- Front landing leg of a 2 kg drone; it folds inward under the arm.
- Datum: the pivot; x outward, z up.
- Pivot: M2.5 × 20 screw through a bracket lug 11.4 mm wide. A nut 2.75 mm high and a disc spring, 0.35 mm as fitted, share the screw's length.
- A sprung latch, 2.5 mm thick, comes out of the lug at z 3.7: shoulders 6 mm wide to x 14.9, then a nose 2.4 mm wide to x 20.2. It can be pushed in 3.4 mm.
- The bracket's underside lies over the leg at z 8.5, and stops it from opening too far.
- The leg must rest on the shoulders when open, and push the latch in by itself when opening.
- Foot: held by a Ø2 pin at x −30, z −127.3, in a slot 4.5 mm wide.
- The sole touches ground at z −158, x −22.5. Worst case: 20 N upward with 30 N inward.
- Rain, cold, stones. 500 a year.

The caught foot wants to fold the leg with 5.2 N·m. The latch's shoulders stop it 13.4 mm from the pivot, so they carry about 390 N. I thicken the web above the latch's window into two hooks, with a 3.2 mm gap for the nose. The window's corners have 0.9 mm radii, and the hooks' inner faces slope, so that an opening leg wedges the latch back.

At the top the leg is a channel 16 mm wide, with 2.1 mm cheeks either side of the lug. Below, it runs into a solid shank. That is weakest near z −49, where it is about 4.6 mm thick and 16 mm wide. There the load makes 3.75 N·m, or 66 MPa.

So slim a shank needs stiffness, hence nylon with 30% glass. At 500 a year a mould pays. The channel opens inward with 0.5° of draft, so one slide forms it, and filling from the foot lays the fibres along the shank.

The model, in CadQuery:

```python
"""Leg."""

import math
import cadquery as cq

ARM_Z = 184  # the arm's axis above the floor; here only a length that reaches past the whole leg. Heights count from the pivot
CLEAR = {2: 2.2, 2.2: 2.4, 2.5: 2.7, 3: 3.2}  # ISO 273, fine
LEG_W, LEG_CHEEK, LEG_WEB, LEG_TOP = 16, 2.1, 2.6, 8.3
LEG_SHOULDER, LEG_EAR, LEG_WAIST = (16.8, 3), [(-6, 0), (-4.5, -6), (-1.5, -8)], (4.8, -39)
LEG_DRAFT, SHANK_WEB, LEG_WEB_ZS, ANKLE_ZS = 0.5, 4, (-20, -30, -35), (-106, -125)  # the web thickens and runs out in the solid shank; the ankle is cored
CHANNEL_NECK_ZS, CHANNEL_NECK_W = (-20, -33), 4.6  # the channel narrows into the slot
LEG_HEEL, LEG_ANKLE, LEG_TOE, FOOT_TOP = (-14.8, -125), (-15.3, -108), (-28, -122), -127.3
LEG_SLOT_Z, LEG_SLOT, CHEEK_SLOT, CHEEK_DIMPLE, CHEEK_DIMPLE_H = -36, (6.5, 4), (3, -8), (-1.3, 4.4), 0.8
FOOT_PIN = (-30, FOOT_TOP)
FOOT_PIN_D = 2
KNUCKLE_R = 3
KNUCKLE_W = 4.2
LATCH_Z = 3.7
LATCH_T = 2.5
LATCH_SHOULDER_W = 6
LATCH_SEAT_PLAY = 0.1
LATCH_PLAY = 0.3
HOOK_XS, HOOK_GAP, HOOK_ROOT_R = (11.8, 13.1), 3.2, 0.9  # their inner face, at the latch and at the top: an opening leg pushes the latch in with it


def block(xs, ys, zs):
    """A box between pairs of coordinates; a single number is a size about the centre."""
    spans = [sorted(v) if isinstance(v, tuple) else (-v / 2, v / 2) for v in (xs, ys, zs)]
    return cq.Workplane("XY", origin=tuple(a for a, b in spans)).box(*(b - a for a, b in spans), centered=False)


def leg_back(z, short, inset=0.0):
    """A point at a height on the leg's straight outer face, or so far inside it."""
    lean = (LEG_SHOULDER[0] - LEG_HEEL[0]) / (LEG_SHOULDER[1] - LEG_HEEL[1] - short)
    return LEG_SHOULDER[0] + lean * (z - LEG_SHOULDER[1]) - inset, z


def leg_room(short):
    """What the mould's slide leaves open: the channel, two pockets in the ankle, the latch's window and the drain."""
    inner, mouth, half = LEG_SHOULDER[0] - LEG_WEB - 0.2, -3 * LEG_W, LEG_W / 2 - LEG_CHEEK
    flare = lambda x: (x - mouth) * math.tan(math.radians(LEG_DRAFT))
    sill, lintel = LATCH_Z - LATCH_T / 2 - LATCH_PLAY, LATCH_Z + LATCH_T / 2 + LATCH_SEAT_PLAY
    floor = [(HOOK_XS[1], LEG_TOP + 0.2), (HOOK_XS[0], lintel), (HOOK_XS[0] + 0.2, sill),
             *[leg_back(z, short, web) for z, web in zip(LEG_WEB_ZS, (LEG_WEB, SHANK_WEB, SHANK_WEB))]]
    ankle = [leg_back(z + short, short, SHANK_WEB) for z in ANKLE_ZS]

    channel = (
        cq.Workplane("XZ")
        .polyline([*floor, (mouth, floor[-1][1] - 2), (mouth, LEG_TOP + 2)]).close()
        .extrude(LEG_W, both=True)
    )
    pocket = (
        cq.Workplane("XZ")
        .polyline([*ankle, (mouth, ankle[1][1] - 0.5), (mouth, ankle[0][1] + 0.5)]).close()
        .extrude(LEG_W, both=True)
    )
    plan = [(inner + 1, half), (mouth, half + flare(inner + 1))]
    slide = (
        cq.Workplane("XY")
        .polyline([*plan, *[(x, -y) for x, y in plan[::-1]]]).close()
        .extrude(ARM_Z, both=True)
    )
    rib = [(0, KNUCKLE_W / 2 + flare(0) - flare(LEG_TOE[0])), (mouth, KNUCKLE_W / 2 - flare(LEG_TOE[0]))]
    ankle_rib = (
        cq.Workplane("XY", origin=(0, 0, ankle[0][1] + 1))
        .polyline([*rib, *[(x, -y) for x, y in rib[::-1]]]).close()
        .extrude(-ARM_Z)
    )
    room = channel.union(pocket).intersect(slide).cut(ankle_rib)

    for way in (-1, 1):  # the cheeks thicken toward the slot
        (top, neck), side = CHANNEL_NECK_ZS, way * CHANNEL_NECK_W / 2
        cheek = lambda x, lean: cq.Wire.makePolygon(
            [
                cq.Vector(x, way * (half + 1 + lean), top + 4),
                cq.Vector(x, side + way * lean, neck),
                cq.Vector(x, side + way * lean, LEG_WEB_ZS[-1] - 4),
                cq.Vector(x, way * LEG_W, LEG_WEB_ZS[-1] - 4),
                cq.Vector(x, way * LEG_W, top + 4),
            ],
            close=True,
        )
        room = room.cut(cq.Workplane(obj=cq.Solid.makeLoft([cheek(inner + 1, 0), cheek(mouth, flare(inner + 1))])))

    window = (
        block((0, LEG_SHOULDER[0] + 1), LATCH_SHOULDER_W + 2 * HOOK_ROOT_R, (sill, lintel))
        .edges("|X").fillet(HOOK_ROOT_R)
    )
    nose = block((0, LEG_SHOULDER[0] + 1), HOOK_GAP, (LATCH_Z, LEG_TOP + 0.2))  # the nose passes here once the shoulders are in
    drain = (
        cq.Workplane("YZ", origin=(leg_back(LEG_SLOT_Z, short)[0] + 2, 0, LEG_SLOT_Z))
        .slot2D(*LEG_SLOT, 90)
        .extrude(-LEG_W, taper=-LEG_DRAFT)
    )
    return room.union(window).union(nose).union(drain)


short = 0

up = lambda p: (p[0], p[1] + short)
heel, ankle, toe, pin = map(up, (LEG_HEEL, LEG_ANKLE, LEG_TOE, FOOT_PIN))
sole, waist = FOOT_TOP + short, leg_back(LEG_WAIST[1], short, LEG_WAIST[0])
side = [(LEG_SHOULDER[0] - 0.3, LEG_TOP), LEG_SHOULDER, heel, (heel[0] - 1.5, sole), (toe[0] + 4.5, sole), toe, ankle, waist, *LEG_EAR[::-1], (-5, 5), (1, LEG_TOP - 0.4)]

profile = cq.Sketch().polygon([*side, side[0]])
for k, radius in {1: 6, 2: 3, 6: 25, 7: 60, 10: 5, 11: 5}.items():
    profile = profile.reset().vertices(cq.NearestToPointSelector((*side[k], 0))).fillet(radius)
shank = cq.Workplane("XZ").placeSketch(profile.reset()).extrude(LEG_W / 2, both=True, taper=LEG_DRAFT)

# the knuckle in the foot
middle = ((pin[0] + toe[0] + 6) / 2, pin[1] + 2)
dx, dz = middle[0] - pin[0], middle[1] - pin[1]
knuckle = (
    cq.Workplane("XZ", origin=(middle[0], 0, middle[1]))
    .slot2D(2 * math.hypot(dx, dz) + 2 * KNUCKLE_R, 2 * KNUCKLE_R, math.degrees(math.atan2(dz, dx)))
    .extrude(KNUCKLE_W / 2, both=True, taper=LEG_DRAFT)
)
shank = shank.union(knuckle).cut(leg_room(short))

shank = shank.cut(cq.Workplane("XZ").circle(CLEAR[2.5] / 2).extrude(LEG_W, both=True))
shank = shank.cut(cq.Workplane("XZ").center(*pin).circle(FOOT_PIN_D / 2).extrude(LEG_W, both=True))
shank = shank.cut(cq.Workplane("XZ").center(*CHEEK_SLOT).slot2D(4, 1.3, 80).extrude(LEG_W, both=True))
for y in (-LEG_W / 2, LEG_W / 2):
    shank = shank.cut(
        cq.Workplane("XZ", origin=(CHEEK_DIMPLE[0], y, CHEEK_DIMPLE[1]))
        .slot2D(2.4, 1.3, 100)
        .extrude(CHEEK_DIMPLE_H, both=True)
    )

result = shank
```
